A toothed belt links a router's lifting screw to its motor, at a height where fingers and chips can get in. Two pulleys with 62 mm flanges stand 185 mm apart and reach 34 mm above the top of the flat motor plate. That plate begins 42 mm from the screw's axis; round the screw itself, a 68 mm bearing cap ends 3.6 mm below the plate's top, but the heads of its four M4 screws, on a 58 mm circle, stand 0.4 mm above the plate's top. Between bearing cap and motor plate lies the head plate, 12 mm below the motor plate's top. Round the motor's pulley the motor plate has a 95 mm hole, in which the motor's face lies 9 mm down. The plate has two M4 threads on the line between the pulleys, 51 and 128 mm from the screw's axis. It is shifted a little to tension the belt, and takes the guard along, while the screw's pulley stays. Design the guard, for 100 machines a year; it carries nothing but an accidental push, and should weigh little because it rides on a fast carriage.

At 100 a year a mould doesn't pay, and a welded sheet box would be heavier and need more work. I print the guard in PA12 powder as a cap that is open only at the bottom. A rim level with the motor plate's top all round would let fingers and chips in: it would end 12 mm above the head plate between bearing cap and motor plate, and 9 mm above the motor's face round the motor's pulley. So the side walls reach 11 mm lower from 10 to 48 mm from the screw's axis, and the wall round the motor's pulley 8 mm lower from 156 mm on. That leaves 1 mm in both places; over the bearing cap 3.6 mm stay open, too little for a finger, but small chips can still get in. The wall can't reach lower there: it would meet the cap as soon as the plate is shifted.

Its plan follows the belt: two half-circles of 36.5 mm radius joined by straight sides, with walls and roof 2.4 mm thick. Inside, 3.1 mm remain round the pulley flanges. The plate may shift only 2.2 mm, though: then the guard's rim meets the heads of the bearing cap's screws, before it would touch the screw's pulley. At 42 mm above the motor plate the roof clears the pulleys by 5.6 mm.

The screws must go where the belt isn't. Two posts, 11 mm thick, stand inside the belt's loop, with 14 mm or more to each pulley. They run the full height, so long M4 screws press on solid material and can't bend the roof in.

CAD program (CadQuery, mm):

```python
"""Belt guard."""

import cadquery as cq

CLEAR = {3: 3.4, 4: 4.5, 5: 5.5, 6: 6.6, 8: 9, 10: 11}  # clearance holes
Z_MOTOR_Y = 185
GUARD_R, GUARD_H, GUARD_WALL, GUARD_SCREW_Y = 36.5, 42, 2.4, (51, 128)
GUARD_SIDE_Y, GUARD_SIDE_Z, GUARD_END_Y, GUARD_END_Z = (10, 48), -11, 156, -8  # the walls reach lower over the head plate, and in the motor plate's hole


def guard_block(r, top):
    y0, y1 = GUARD_SIDE_Y
    body = (
        cq.Workplane("XY")
        .center(0, Z_MOTOR_Y / 2)
        .slot2D(Z_MOTOR_Y + 2 * r, 2 * r, 90)
        .extrude(top)
    )
    side = (
        cq.Workplane("XY")
        .center(0, (y0 + y1) / 2)
        .rect(2 * r, y1 - y0)
        .extrude(GUARD_SIDE_Z)
    )
    end = (
        cq.Workplane("XY")
        .moveTo(-r, GUARD_END_Y)
        .lineTo(r, GUARD_END_Y)
        .lineTo(r, Z_MOTOR_Y)
        .threePointArc((0, Z_MOTOR_Y + r), (-r, Z_MOTOR_Y))
        .close()
        .extrude(GUARD_END_Z)
    )
    return body.union(side).union(end)


def make_belt_guard():
    """From the motor plate's top, on the screw's axis."""
    posts = [(0, y) for y in GUARD_SCREW_Y]
    guard = guard_block(GUARD_R, GUARD_H).cut(guard_block(GUARD_R - GUARD_WALL, GUARD_H - GUARD_WALL))
    guard = guard.union(cq.Workplane("XY").pushPoints(posts).circle(11 / 2).extrude(GUARD_H))
    return guard.cut(cq.Workplane("XY").pushPoints(posts).circle(CLEAR[4] / 2).extrude(GUARD_H))


result = make_belt_guard()
```
